- Holds the last link of a hoist's load chain in a forked steel anchor, and comes out when the chain is changed.
- The fork is 20 mm thick, with a 10 mm slot in its middle and a 9.5 mm cross hole.
- The link is of 8 mm wire and at least 9.6 mm wide inside.
- An M8 lock nut, 9.2 mm high, goes on at the back.
- The fork swings between two plates 42 mm apart and stands midway. Nothing on the bolt may touch them.
- When the chain runs out, the bolt takes the full load of 19.6 kN. If the user hauls on, that becomes 50 kN; the bolt may then be replaced.
- 4,000 a year.

The link decides the diameter: a 9.4 mm shank is about the thickest that passes both the fork and the narrowest link. If the link's wire presses evenly, the rated load bends it to 9.8 kN x 5.5 mm / 82 mm³ = 660 MPa. That calls for tempered 42CrMo4. At 50 kN the same sum gives 1,680 MPa, far past yield. The bolt will then bend and has to be replaced; whether it still holds is to be tested.

The fork leaves 11 mm to each plate. The head is 6 mm high, and the M8 thread stands out 10 mm at the back, just enough for the nut, with 1 mm left to the plate.

The shank stops 2 mm inside the fork, where a 6.2 mm relief ends the thread. The nut therefore tightens on the fork and never on the shank's shoulder.

The bolt is turned from bar. Two flats, 13 mm apart, are milled on the 16 mm head for a spanner.

The part in build123d (millimetres):

```python
"""Anchor bolt."""

from build123d import *

SCREW_D = 8
BOLT_D = 9.5
BOLT_HEAD = 16
ANCHOR_T = 20
ANCHOR_HEAD_H, ANCHOR_HEAD_AF, ANCHOR_THREAD, ANCHOR_SHANK = 6, 13, 10, 18  # its bolt is short enough to swing in between the plates


def turned(*section):
    """A round body from the corners of its section: (diameter, z), with a chamfer or, negative, a radius as a third size."""
    with BuildPart() as body:
        with BuildSketch(Plane.XZ) as half:
            Polygon(*[(d / 2, z) for d, z, *_ in section], align=None)
            for d, z, size in (corner for corner in section if len(corner) == 3):
                (chamfer if size > 0 else fillet)(half.vertices().sort_by_distance((d / 2, z))[0], abs(size))
        revolve(axis=Axis.Z)
    return body.part


def anchor_bolt_blank():
    shank, relief, end = BOLT_D - 0.1, SCREW_D - 1.8, -ANCHOR_T - ANCHOR_THREAD  # the relief lies inside the fork, clear of the nut
    return turned((0, end), (SCREW_D, end, 0.6), (SCREW_D, -ANCHOR_T), (relief, -ANCHOR_T), (relief, -ANCHOR_SHANK), (shank, -ANCHOR_SHANK, 0.3),
                  (shank, 0), (BOLT_HEAD, 0), (BOLT_HEAD, ANCHOR_HEAD_H, 0.8), (0, ANCHOR_HEAD_H))


with BuildPart() as bolt:
    add(anchor_bolt_blank())
    Box(ANCHOR_HEAD_AF, 2 * BOLT_HEAD, 4 * ANCHOR_T, mode=Mode.INTERSECT)  # flats for the spanner

result = bolt.part
```
